Pivot for the brake lever of a pallet stopper, taken out by hand tools whenever the damper below is replaced.

Everything is symmetrical about the middle of the lever. Its two webs bear from 4.5 to 10 mm on each side; the fork's cheeks bear from 10.3 to 17.5 mm. All holes are 8 mm. Between the webs sits a coil spring with a 9.5 mm inside diameter. A washer, 8 x 14 x 1, lies outside each cheek. Nothing limits the length beyond that, but the part must not wander out of either side.

The lever swings through about 100°. When a pallet strikes hard, it pulls on this pivot with up to 7.5 kN. The joint is greased, indoors, in dusty air. One per stopper, 3,000 stoppers a year.

Each side carries 3.8 kN. In shear that is only 76 MPa, so bending decides. Taking the forces at the middle of web and cheek, 6.65 mm apart, gives 25 N m, or about 510 MPa in a 7.97 mm pin. The true value is lower, since the load gathers near the gap. I use C45, turned, hardened, ground and nickelled, which also suits the swinging.

The diameter leaves 0.03 mm of play in the 8 mm holes. The pin has no head, so it slides out to either side once one end is free.

A standard DIN 471 circlip at each end holds it. The grooves are 7.6 mm in diameter and 0.9 mm wide, and start 18.7 mm from the middle: the cheek's 17.5, the 1 mm washer and 0.1 mm of play on each side of it. They lie outside the loaded length. At 43 mm overall, 1.9 mm of steel remains beyond each groove, and chamfered ends ease it in.

The part in CadQuery (millimetres):

```python
"""Pivot pin."""

import cadquery as cq

EDGE = 0.5  # usual chamfer
FORK_W = 35
PIVOT_D = 8
PIN_L, PIN_PLAY, END_PLAY, SHIM_T = 43, 0.03, 0.1, 1
PIVOT_CLIP = dict(groove=7.6, slot=0.9)  # DIN 471 8 x 0.8
PIVOT_SHIM_X = FORK_W / 2 + END_PLAY
PIVOT_CLIP_X = PIVOT_SHIM_X + SHIM_T + END_PLAY


def band(inner_d, outer_d, z, height):
    """A ring, to cut a groove."""
    return cq.Workplane("XY", origin=(0, 0, z)).circle(outer_d / 2).circle(inner_d / 2).extrude(height)


d = PIVOT_D
clip = PIVOT_CLIP
clip_x = PIVOT_CLIP_X

pin = (
    cq.Workplane("XY")
    .circle((d - PIN_PLAY) / 2)
    .extrude(PIN_L / 2, both=True)
    .faces("<Z or >Z")
    .edges()
    .chamfer(EDGE)
)
for z in (clip_x, -clip_x - clip["slot"]):
    pin = pin.cut(band(clip["groove"], 2 * d, z, clip["slot"]))

result = pin
```
